On top of a spraying drone's tank two battery packs, each 79 x 275 x 56 mm and 2.65 kg, lie side by side and must stay put in flight at up to 2 g, yet slide out forwards by hand; this part is what they rest on, 2,000 a year. From the aircraft's vertical centre line, x across and y to the rear, the packs are centred at x ±44 and y -2.5 mm on 2 mm foam strips, straps 20 mm wide and 2 mm thick go round each pack at y ±55 mm, and M4 studs enter the tank at x ±88 with y -100, 0 and 100 mm, and at x 0 with y ±100 mm. The recess is 194 mm wide, closed at y 146 mm and open in front, the stud seats stand 3 mm above its floor, and rain and spray get in.

The packs need a light floor with a stop at each end, which is a sheet-metal job: 2 mm 5052-H32, laser cut and folded. This alloy takes the tight 2 mm inside bend and stands the wet.

The tray is 188 mm wide and 279 mm long inside, the pack's length plus 2 mm of foam at each end. Its lips rise 7 mm above the floor. With the foam strips underneath, a pack has to be lifted just over 5 mm to come out, yet can't slide out by itself. At 2 g the two packs push with 104 N, which bends the 188 mm wide lip with only about 6 MPa.

Eight 4.5 mm holes take the studs. Eight slots, 25 x 3 mm, let the straps pass close beside each pack and use the 3 mm gap under the tray. Twenty-two openings, 58 x 14 mm, remove 91 g, nearly a third of the sheet.

The model, in build123d:

```python
"""Battery tray."""

from build123d import *

CAGE_T = 2
CAGE_HALF = 94
TRAY_LIP, TRAY_BEND = 7, 2  # a lip at each end stops the packs, which are lifted over it
CAGE_POSTS = [(x, y) for x in (-88, 88) for y in (-100, 0, 100)] + [(0, -100), (0, 100)]
PACK_SIZE, PACK_X, PACK_Y = (79, 275, 56), 44, -2.5
LIP_PAD = (170, 2, 5)
TRAY_INSIDE = PACK_SIZE[1] + 2 * LIP_PAD[1]
STRAP_Y = (-55, 55)
STRAP_W = 20
STRAP_T = 2
CLEAR = {3: 3.4, 4: 4.5, 5: 5.5}


def strap_slots():
    return [(side * (PACK_X + way * (PACK_SIZE[0] / 2 + STRAP_T / 2)), y) for side in (1, -1) for way in (1, -1) for y in STRAP_Y]


def tray_openings():
    with BuildSketch() as openings:
        with Locations(*CAGE_POSTS):
            Circle(CLEAR[4] / 2)
        with Locations(*strap_slots()):
            SlotOverall(STRAP_W + 5, STRAP_T + 1, rotation=90)
        with Locations((0, PACK_Y)):
            with GridLocations(2 * PACK_X, 22, 2, 11):
                SlotOverall(58, 14)
    return openings.sketch


with BuildPart() as tray:
    with BuildSketch(Plane.YZ):
        for grow, mode in ((CAGE_T, Mode.ADD), (0, Mode.SUBTRACT)):
            with Locations((PACK_Y, CAGE_T - grow)):
                RectangleRounded(TRAY_INSIDE + 2 * grow, 4 * TRAY_LIP, TRAY_BEND + grow, align=(Align.CENTER, Align.MIN), mode=mode)
        split(bisect_by=Plane.XZ.offset(-CAGE_T - TRAY_LIP))
    extrude(amount=CAGE_HALF, both=True)
    fillet(tray.edges().filter_by(Axis.Y).group_by(Axis.Z)[-1], 2 * CAGE_T)
    extrude(tray_openings(), amount=CAGE_T, mode=Mode.SUBTRACT)

result = tray.part
```
